A robotic mower should notice rain and go home. It does this by measuring between two stainless electrodes on its back, and this part holds them and collects the water. It stands in a flat-floored pocket with round ends, 31.4 × 18.4 mm. The skin round the pocket is 13 mm above its floor at the middle and falls 4.5° toward the tail. The electrodes are 14 mm apart along the pocket, each with a 5 mm head and a 2.5 mm knurled shank 16 mm long that must reach through the floor to its wire. The floor is 3.3 mm thick and has a 3.3 mm hole under each electrode and a third in the middle. Expect sun, hosing and clippings. We build 30,000 mowers a year.

A few drops must bridge the 9 mm between the electrode heads, so both stand in one shallow dish, 11 mm above the pocket's floor and about 2.5 mm deep at the middle. A tongue comes in from the front between the heads and leaves the rear of the dish open, where the water joins them. The dish stays wet for a while after rain, which also keeps the mower off wet grass.

The cup is moulded in ASA for sun and rain. It is 31 × 18 mm, 0.2 mm clear all round at its foot, and its top follows the 4.5° slope about half a millimetre proud of the skin.

Each shank presses into a bore of 2.35 mm at the dish, 0.15 mm under its size, so the plastic grips the knurl. The bores widen downward for the mould's pins. Underneath, the cup is hollow with walls of about 2 mm, and a central boss takes one 2.9 mm screw from below, so no screw shows. A flat on one end keeps the gate's stub off the pocket wall.

CAD program (build123d, mm):

```python
"""Rain cup."""

import math
from build123d import *

def tan(degrees):
    return math.tan(math.radians(degrees))


def paired(*spots):
    """Each place and its twin on the other side."""
    return [(side * x, *rest) for x, *rest in spots for side in SIDES]


def oblong(x0, x1, y0, y1):
    return [(x0, y0), (x1, y0), (x1, y1), (x0, y1)]


def centred(size, at=(0, 0)):
    return oblong(at[0] - size[0] / 2, at[0] + size[0] / 2, at[1] - size[1] / 2, at[1] + size[1] / 2)


DRAFT = 0.75
PIN_DRAFT = 0.6
GATE_RELIEF = 0.5  # a gate's stub stands no higher
BIG, SMALL = 4.2, 2.9  # thread-forming screws
PILOT = {BIG: 3.3, SMALL: 2.3}
BOSS = {BIG: 8.4, SMALL: 6.2}
SIDES = (1, -1)
CROWN = [(-200, 127), (-150, 158), (-100, 184), (-50, 204), (10, 220), (75, 230), (145, 238), (220, 244), (300, 248), (380, 247), (440, 243), (510, 234)]  # y, z
RAIN_Y, RAIN_SEAT, RAIN_FLOOR, RAIN_WELL, RAIN_PITCH = 429, (31, 18), 231, 242, 14


def outline(corners, r=0, grow=0):
    """A polygon (x, y[, radius]) with rounded corners, offset outward by grow."""
    if sum(a[0] * b[1] - a[1] * b[0] for a, b in zip(corners, [*corners[1:], corners[0]])) < 0:
        corners = corners[::-1]
    points, turns = [Vector(c[0], c[1]) for c in corners], []
    for k, corner in enumerate(corners):
        u, v = (points[k] - points[k - 1]).normalized(), (points[(k + 1) % len(points)] - points[k]).normalized()
        tip = points[k] + Vector(u.Y + v.Y, -u.X - v.X) / (1 + u.dot(v)) * grow
        radius, half = corner[2] if len(corner) > 2 else r, math.acos(u.dot(v)) / 2
        radius = radius and max(radius + math.copysign(1, u.cross(v).Z) * grow, 0.3)
        reach = radius * math.tan(half)
        turns.append((tip - u * reach, tip + (v - u).normalized() * radius * (1 / math.cos(half) - 1), tip + v * reach))
    edges = []
    for turn, following in zip(turns, [*turns[1:], turns[0]]):
        if (turn[2] - turn[0]).length > 1e-6:
            edges.append(Edge.make_three_point_arc(*turn))
        if (following[0] - turn[2]).length > 1e-6:
            edges.append(Edge.make_line(turn[2], following[0]))
    return Wire(edges)


def prism(corners, z0, z1, r=0, grow=0, draft=0, on=Plane.XY):
    """An outline extruded from z0, where its size holds, to z1; draft narrows it on the way."""
    if not draft:
        return Solid.extrude(on.offset(z0) * Face(outline(corners, r, grow)), on.z_dir * (z1 - z0))
    ends = [(z0, grow), (z1, grow - abs(z1 - z0) * tan(draft))]
    return Solid.make_loft([on.offset(z) * outline(corners, r, g) for z, g in ends], ruled=True)


def rod(d, z0, z1, at=(0, 0), draft=0, on=Plane.XY):
    """A cylinder from z0, where its size holds, to z1; draft narrows it on the way."""
    foot = Plane(on.from_local_coords((at[0], at[1], z0)), x_dir=on.x_dir, z_dir=on.z_dir * math.copysign(1, z1 - z0))
    if not draft:
        return Solid.make_cylinder(d / 2, abs(z1 - z0), foot)
    return Solid.make_cone(d / 2, d / 2 - abs(z1 - z0) * tan(draft), abs(z1 - z0), foot)


def boss(screw, at, tip, root, on=Plane.XY):
    return rod(BOSS[screw], tip, root, at, -PIN_DRAFT, on)


def pilot(screw, at, mouth, floor, on=Plane.XY):
    return rod(PILOT[screw], mouth, floor, at, PIN_DRAFT, on)


def cut(*tools):
    add(tools, mode=Mode.SUBTRACT)


def through(table, at):
    """The smooth curve through a table of pairs, read at one place."""
    k = max(0, min(len(table) - 2, sum(row[0] <= at for row in table) - 1))
    near = [(table[max(i - 1, 0)], table[min(i + 1, len(table) - 1)]) for i in (k, k + 1)]
    first, second = [(b[1] - a[1]) / (b[0] - a[0]) for a, b in near]
    (a, p), (b, q) = table[k], table[k + 1]
    s = (at - a) / (b - a)
    return (1 + 2 * s) * (1 - s) ** 2 * p + s * s * (3 - 2 * s) * q + s * (1 - s) * (b - a) * ((1 - s) * first - s * second)


def stadium(size, at, z0, z1, grow=0, draft=DRAFT):
    return prism(centred(size, at), z0, z1, min(size) / 2 - 0.2, grow, draft)


top = through(CROWN, RAIN_Y) + 0.5 - RAIN_FLOOR
slope, well = Plane((0, 0, top), z_dir=(0, tan(4.5), 1), x_dir=(1, 0, 0)), RAIN_WELL - RAIN_FLOOR
with BuildPart() as cup:
    add(stadium(RAIN_SEAT, (0, 0), 0, 20, draft=PIN_DRAFT))
    cut(stadium(RAIN_SEAT, (0, 0), well, 20, -3, -22) - prism(oblong(-1.6, 1.6, -15, -2), well, 20, draft=8))  # one shallow dish: a film of water joins both pins
    split(bisect_by=slope, keep=Keep.BOTTOM)
    cut(stadium(RAIN_SEAT, (0, 0), 0, well - 2, -2, 1).cut(boss(SMALL, (0, 0), 0, well), *(rod(5.4, 2, well, at, -1) for at in paired((RAIN_PITCH / 2, 0)))))
    cut(prism(centred((2, 10), (RAIN_SEAT[0] / 2 - GATE_RELIEF + 1, 0)), 0, 20, draft=-PIN_DRAFT))  # a flat for the gate
    cut(pilot(SMALL, (0, 0), 0, well - 2), *(rod(2.35, well, 0, at, -PIN_DRAFT) for at in paired((RAIN_PITCH / 2, 0))))

result = cup.part
```
